The live contact of a male solar connector carries 30 A from a crimped cable to a sprung socket. Distances run back from the connector's front face, in mm.

- Socket: pin Ø4.0 ± 0.05, metal starting at 13.5; 80 N mating push.
- Cable: 4 or 6 mm², strands 2 to 3 across, crimped on site.
- Retaining sleeve, slid on from the front: from 23.9 to 34.5, 4.06 across its inner flats, 0.2 thick. The pin must trap it both ways.
- Body: Ø5.0 guide; behind it, from 34.2, a 30° cone widening rearward, which stops forward travel within 0.5.
- The pin enters through a rubber lip of Ø5.9.
- Plastic tip: shank Ø3.08 × 3, neck Ø2.58 at the pin's end, to be held for life.
- Dies cannot emboss while curling.
- 2,000,000 a year.

Copper ETP strip, 0.46 mm thick, is stamped and curled, then silver plated. At this volume that wastes far less copper than turning. The tube, set to a 0.44 mm wall, keeps 4.9 mm². A half-round neck of 2.6 mm², only 1 mm long, joins it to the crimp. At 30 A the whole pin loses about 0.1 W.

The crimp is an open U, 5 mm long and 3.1 mm wide inside, so 3 mm strands drop in and its wings curl over them.

Two beads, raised after curling, trap the sleeve. The rear one also stops the pin on the body's cone, so it is Ø5.7: larger than the guide but small enough for the rubber lip. An open-seamed tube would split if stretched that far, so the bead is slit into four straps that fold out. The front bead needs only Ø4.7 and is raised once the sleeve is on.

The last 0.5 mm of tube closes inward by 0.25 mm into the tip's neck.

The model, in CadQuery:

```python
"""Pin. As set: a bead is raised at each end of the ring, and the tube's end is closed on the tip.

Axis x, forward: the cable end is at x = 0, 43.0 behind the connector's front face.
"""

from math import radians, tan
import cadquery as cq

GUIDE_R = 2.5
FUNNEL = tan(radians(30))
RING_L = 10.6
PIN_R, PIN_T, PIN_L, SEAM = 2, 0.46, 29.5, 0.06  # PV male pin 4, its metal 13.5 behind the face
CRIMP_L, CRIMP_H, NECK_L = 5, 2.5, 1
STOP_AT, STOP_R, STOP_L, CREST_L = 8.5, 2.85, 1.6, 0.3  # the bead behind the ring
STRAPS, SLIT_ANGLE = 4, 70  # that bead is slit into straps, which fold out and keep their width
BEAD_R, BEAD_L = 2.35, 1  # the bead in front of it
SET_T, BEAD_T = 0.44, 0.4  # walls of tube and beads once the tube has fed the beads
ROLL_IN, ROLL_L = 0.25, 0.5  # the tube's end, closed into the tip's neck


def pin_blank(length):
    """The pin as it leaves the die: crimp barrel, neck and rolled tube, its seam on top."""
    blank = cq.Workplane("YZ").circle(PIN_R).circle(PIN_R - PIN_T).extrude(length)
    blank = blank.cut(cq.Workplane().box(length, SEAM, PIN_R + 1, centered=(False, True, False)))

    # Half round at the crimp barrel
    blank = blank.cut(
        cq.Workplane().box(CRIMP_L + NECK_L, 2 * (PIN_R + 1), PIN_R, centered=(False, True, False))
    )

    # Crimp wings
    wing = (
        cq.Workplane("XZ", origin=(0, PIN_R, 0))
        .rect(CRIMP_L, CRIMP_H, centered=False)
        .extrude(PIN_T)
        .edges("|Y and >Z")
        .fillet(0.25)
    )
    return blank.union(wing).union(wing.mirror("XZ"))


bore, front, roll = PIN_R - SET_T, STOP_AT + RING_L, PIN_L - ROLL_L
foot, crest = STOP_AT - STOP_L, STOP_AT - (STOP_R - GUIDE_R) / FUNNEL
outside = [(foot, PIN_R), (crest - CREST_L, STOP_R), (crest, STOP_R), (STOP_AT, GUIDE_R), (STOP_AT, PIN_R),
           (front, PIN_R), (front, BEAD_R), (front + CREST_L, BEAD_R), (front + BEAD_L, PIN_R),
           (roll, PIN_R), (PIN_L, PIN_R - ROLL_IN)]
inside = [(foot, PIN_R - PIN_T), (foot + 0.15, bore), (crest - CREST_L / 2, STOP_R - BEAD_T),
          (STOP_AT - BEAD_T, GUIDE_R - BEAD_T / 2), (STOP_AT - BEAD_T, PIN_R - BEAD_T / 2), (STOP_AT - BEAD_T / 2, bore),
          (front + 0.15, bore), (front + BEAD_T, BEAD_R - SET_T - 0.05), (front + BEAD_L, bore),
          (roll, bore), (PIN_L, PIN_R - PIN_T - ROLL_IN)]
barrel = pin_blank(foot)
pin = (
    cq.Workplane("XY")
    .polyline(inside + outside[::-1])
    .close()
    .revolve(360, (0, 0, 0), (1, 0, 0))
    .cut(cq.Workplane().box(PIN_L, SEAM, STOP_R + 1, centered=(False, True, False)))
)

# Slits and seam open between the stop bead's straps
slit_r, slit_w = bore - 0.1, 2 * tan(radians(SLIT_ANGLE / 2))
slit = (
    cq.Workplane("YZ", origin=(foot, 0, 0))
    .polyline([(slit_r, 0), (slit_r + 2, -slit_w), (slit_r + 2, slit_w)])
    .close()
    .extrude(STOP_L)
)
for i in range(STRAPS):
    pin = pin.cut(slit.rotate((0, 0, 0), (1, 0, 0), i * 360 / STRAPS))

result = pin.union(barrel)
```
